Behind each screw drive of a tree-climbing robot, a load cell and the turning tail of a spindle lie open. They need a guard against dust and fingers that never touches them.

Heights count from the housing's rear face, on the spindle's axis:

- load cell 18 across, up to 4.5 high, its hub to 5;
- thrust bearing 12 across, then a washer and a screw head, to 12;
- bearing washer, tail washer and screw move 1.5 further out in use;
- two M3 threads in the housing, 14.5 either side of the axis;
- a servo's flat side, 11.6 from the axis and parallel to the line of those threads;
- two leads of 1.2 mm leave the cell on the side away from the servo.

It carries no load. Twelve are needed a year.

Nothing presses on this part, so room decides its shape. It is a stepped cup in PA12, printed from powder, which at twelve a year needs no tool.

The wide end has an 18.5 mm seat, 5 mm deep, round the load cell. With walls of 1.75 mm it is 22 mm across and passes the servo with 0.6 mm to spare. Behind the cell the cup narrows to a 13 mm bore for the 12 mm bearing.

The tail stands 12 mm high and moves out by 1.5. The cup is 14 mm deep inside, so about half a millimetre remains with the spindle pushed fully back.

Two ears, 3 mm thick, reach out to the threads. They lie along the servo's side, where there is length to spare. A slot 5 mm wide at the mouth lets the wires out, so the cap can come off without unsoldering them.

CAD program (build123d, mm):

```python
"""Sensor cap. It covers the load cell, the thrust bearing and the spindle's tail, and takes no load."""

from build123d import *

M3_CLEAR = 3.4
EDGE = 0.3
CELL_D = 18
CELL_T = 5.5
CELL_SUNK = 1
CELL_PLAY = 0.5
THRUST_D = 12
SENSOR_CAP_L = 16
CAP_WALL = 1.75
CAP_FLOOR_T = 2
SENSOR_EAR_Z = 14.5
SENSOR_EAR_T = 3
WIRE_SLOT_W = 5
Z = Vector(0, 0, 1)
ON_FLOOR = (Align.CENTER, Align.CENTER, Align.MIN)


def facing(way, points, across=None):
    """Places on a face, with Z pointing out of it."""
    return [Location(Plane(origin=point, x_dir=across, z_dir=way)) for point in points]


length = SENSOR_CAP_L
bore = THRUST_D + 1
seat_d = CELL_D + CELL_PLAY
seat_l = CELL_T - CELL_SUNK + CELL_PLAY

with BuildPart() as cap:
    Cylinder(seat_d / 2 + CAP_WALL, seat_l + CAP_FLOOR_T, align=ON_FLOOR)
    Cylinder(bore / 2 + CAP_WALL, length, align=ON_FLOOR)
    fillet(cap.edges().group_by(Axis.Z)[-1], 2)
    with BuildSketch():
        SlotCenterToCenter(2 * SENSOR_EAR_Z, 8, rotation=90)
    extrude(amount=SENSOR_EAR_T)
    Hole(bore / 2, length - CAP_FLOOR_T)
    with Locations(*facing(-Z, [(0, 0, 0)])):
        CounterSinkHole(seat_d / 2, seat_d / 2 + EDGE, seat_l, 90)
    with Locations((0, -SENSOR_EAR_Z), (0, SENSOR_EAR_Z)):
        Hole(M3_CLEAR / 2)
    with Locations((seat_d / 2, 0, 0)):
        Box(8, WIRE_SLOT_W, seat_l, align=ON_FLOOR, mode=Mode.SUBTRACT)

result = cap.part
```
